- Closes a greased gear case and holds the upper end of its output shaft, in a robot that clings to windows.
- Datum: shaft axis x = y = 0; the case's top face z = 0, gears below, mm.
- Shaft bearing 8 x 16 x 5, z = -6.3 to -1.3. Suction pushes it up with 53 N; the gear teeth push it sideways.
- Output gear: top at z = -7.5.
- Idler pin, 4 across, at (-21.5, -22.3), ends at z = 1.5. The wheel on it is 41 across, z = -7 to -1, and must not climb.
- Case, open at the top: round chambers of radius 27.6 about the shaft and 21.1 about the pin; a trough for the worm, 8.5 wide, along y = -44.9 from x = -41 to -2; dowel 3 at (22.4, 20.9); holes for 2.2 screws at (-10.5, 28.8), (26.5, -15.3), (-30.5, 0), (-34, -52.5).
- Motor flange on the case, at the trough's end: x = -2.1 to 0.5, 16.4 wide about y = -44.9, stands up to z = 7.5. The head of its upper screw, 4.5 across about z = 4, reaches over the trough to x = -4.5.
- Worm bearing, 8 across, in the trough at x = -38 to -34: its top is at z = 0, and only the lid keeps it down.
- It must lift off for repair.
- Needed: 100,000 a year.

The 53 N lands in the middle of a thin cover, so stiffness decides the design. I use PA6-GF30, moulded 1.6 mm thick, and lead the load to the screws: three ribs, 1.2 mm thick and 5 mm deep, run from the bearing's boss toward the three screws round it. They end 2.5 mm above the output gear.

The boss is 19.6 mm across at its tip. It can't be much larger, because the idler's wheel comes within 31 - 20.5 = 10.5 mm of the shaft's axis. A shoulder in the boss stops the bearing's outer ring and takes the thrust.

A second boss takes the top of the idler pin. Its face stands 0.3 mm above the wheel and keeps it from climbing. Over the trough the lid is flat and keeps the worm's bearing down, with the fourth screw beside it.

The seats for bearing, pin and dowel all lie on the mould's core, so they are true to each other. Each has 0.06 mm of play, so the lid is located but still lifts off. The upper motor screw must come out first, because its head lies only 4 - 2.25 - 1.6 = 0.15 mm above the lid. A lip inside the round chamber keeps the grease in.

CAD program (CadQuery, mm):

```python
"""Gear lid. Its face on the case is z = 0."""

import math
import cadquery as cq

THIN = 1.6
DRAFT = 1
SLOPE = math.tan(math.radians(DRAFT))
LEAD_IN = 0.4
SMALL_CLEAR = 2.5
SMALL_BOSS = 4.6
GEAR_MODULE = 1
GEAR_TEETH = 52
PINION_TEETH = 10
WORM_MODULE = 0.7
WORM_WHEEL_TEETH = 56
WORM_PITCH_D = 5.6
HELIX = math.degrees(math.asin(WORM_MODULE / WORM_PITCH_D))
WORM_LEAD = math.pi * WORM_MODULE / math.cos(math.radians(HELIX))
WORM_WHEEL_R = WORM_WHEEL_TEETH * WORM_LEAD / (2 * math.pi)
PINION_TURN, GEAR_CENTRES = 226, GEAR_MODULE * (GEAR_TEETH + PINION_TEETH) / 2
PINION_X, PINION_Y = GEAR_CENTRES * math.cos(math.radians(PINION_TURN)), GEAR_CENTRES * math.sin(math.radians(PINION_TURN))
WORM_Y = PINION_Y - WORM_WHEEL_R - WORM_PITCH_D / 2
GEAR_LOW = 24
PINION_W = 8
WORM_WHEEL_W = 6
MOTOR_X, FLANGE_T, WORM_X = PINION_X + 22, 2.5, PINION_X + 19
WORM_NECK_TO = 31.5
WORM_L = 37.4
THRUST_X = WORM_X - WORM_NECK_TO
PIN_D = 4
PIN_L = 20
PIN_LOW = 20.5
CASE_LOW, TROUGH_LOW, CASE_STEP, CASE_TOP = 20.2, 29.4, 29.8, 39
CASE_ROOMS = [(0, 0, 27.3, CASE_LOW), (PINION_X, PINION_Y, 7.2, CASE_LOW), (PINION_X, PINION_Y, 21, CASE_STEP)]  # x, y, radius, underside
TROUGH_W = 8.2
TROUGH_END = WORM_X - WORM_L - 0.8 - THIN
RIB_SCREWS, LID_RIB_T, LID_RIB_H = [(-10.5, 28.8), (26.5, -15.3), (-30.5, 0)], 1.2, 5
LID_SCREWS = [*RIB_SCREWS, (THRUST_X, WORM_Y - 7.6)]
BEARING_D = 16
BEARING_W = 5
BEARING_LIP = 13.6
BEARING_ZS = (18.2, 32.7)
DOWEL_AT, DOWEL_D = (22.4, 20.9), 3  # moulded on the case; with the idler pin, it holds the lid's bearing in line
LID_PLAY = 0.06  # on bearing, pin and dowel, so that the lid lifts off


def rod(d, z0, z1, at=(0, 0)):
    return cq.Workplane(origin=(*at, z0)).circle(d / 2).extrude(z1 - z0)


def lead_in(d, mouth, at=(0, 0)):
    """A chamfer at the mouth of a bore that opens downward."""
    return cq.Workplane(obj=cq.Solid.makeCone(d / 2 + LEAD_IN, d / 2, LEAD_IN, cq.Vector(*at, mouth)))


def rib(a, b, thick, height):
    """A drafted wall from a to b, of that thickness at z = 0, hanging down by height."""
    way, draft = b - a, 2 * height * SLOPE
    return (
        cq.Workplane(cq.Plane(origin=(a + b) * 0.5, xDir=way, normal=(0, 0, -1)))
        .rect(way.Length, thick)
        .workplane(offset=height)
        .rect(way.Length - draft, thick - draft)
        .loft(ruled=True)
    )


LID_SEAT, LID_PIN_TOP = BEARING_ZS[1] - CASE_TOP, PIN_LOW + PIN_L + 0.2 - CASE_TOP

seat = LID_SEAT
pinion = (PINION_X, PINION_Y)

# plate, on the outline of the case's drafted walls at their top
more = THIN - 0.1
grown = (CASE_TOP - TROUGH_LOW) * SLOPE
near, far = WORM_Y - TROUGH_W / 2 - more - grown, WORM_Y + TROUGH_W / 2 + more + grown
tip, end = TROUGH_END - grown, MOTOR_X - FLANGE_T + more + grown
lid = (
    cq.Workplane()
    .polyline([(tip, near), (end, near), (end, PINION_Y), (PINION_X, PINION_Y), (PINION_X, far), (tip, far)])
    .close()
    .extrude(THIN)
)
for x, y, r, low in CASE_ROOMS:
    lid = lid.union(rod(2 * (r + more + (CASE_TOP - low) * SLOPE), 0, THIN, (x, y)))
lid = (
    lid.cut(
        cq.Workplane(origin=(MOTOR_X - FLANGE_T - 0.2, WORM_Y, 0))
        .box(5, 17.4, THIN, centered=(False, True, False))
    )
    .union(cq.Workplane().pushPoints(LID_SCREWS).circle(SMALL_BOSS / 2 + 0.3).extrude(THIN))
    .union(rod(DOWEL_D + 2 * THIN, 0, THIN, DOWEL_AT))
)

# lip that keeps the grease in
lip = (
    cq.Workplane()
    .circle(CASE_ROOMS[0][2] - 0.2)
    .circle(CASE_ROOMS[0][2] - 1.4)
    .extrude(-1.2)
    .cut(rod(2 * (CASE_ROOMS[2][2] + 1), -2, 1, pinion))
)
lid = lid.union(lip)

# bearing boss and its ribs
boss_r = (BEARING_D + 3.6) / 2
lid = lid.union(cq.Workplane(obj=cq.Solid.makeCone(boss_r, boss_r - seat * SLOPE, -seat, cq.Vector(0, 0, seat))))
for at in RIB_SCREWS:
    way = cq.Vector(*at, 0).normalized()
    lid = lid.union(rib(way * (BEARING_D / 2 + 1), way * (CASE_ROOMS[0][2] - 0.8), LID_RIB_T, LID_RIB_H))
lid = (
    lid.cut(rod(BEARING_D + LID_PLAY, seat, seat + BEARING_W))
    .cut(lead_in(BEARING_D + LID_PLAY, seat))
    .cut(rod(BEARING_LIP, seat, 0))
)

# idler pin's socket
thrust = GEAR_LOW + PINION_W + WORM_WHEEL_W + 0.3 - CASE_TOP
lid = (
    lid.union(rod(PIN_D + 3.6, thrust, LID_PIN_TOP + 1.2, pinion))
    .cut(rod(PIN_D + LID_PLAY, thrust, LID_PIN_TOP, pinion))
    .cut(lead_in(PIN_D + LID_PLAY, thrust, pinion))
)

# dowel and screw holes
lid = (
    lid.cut(rod(DOWEL_D + LID_PLAY, 0, THIN, DOWEL_AT))
    .cut(cq.Workplane().pushPoints(LID_SCREWS).circle(SMALL_CLEAR / 2).extrude(THIN))
)

result = lid
```
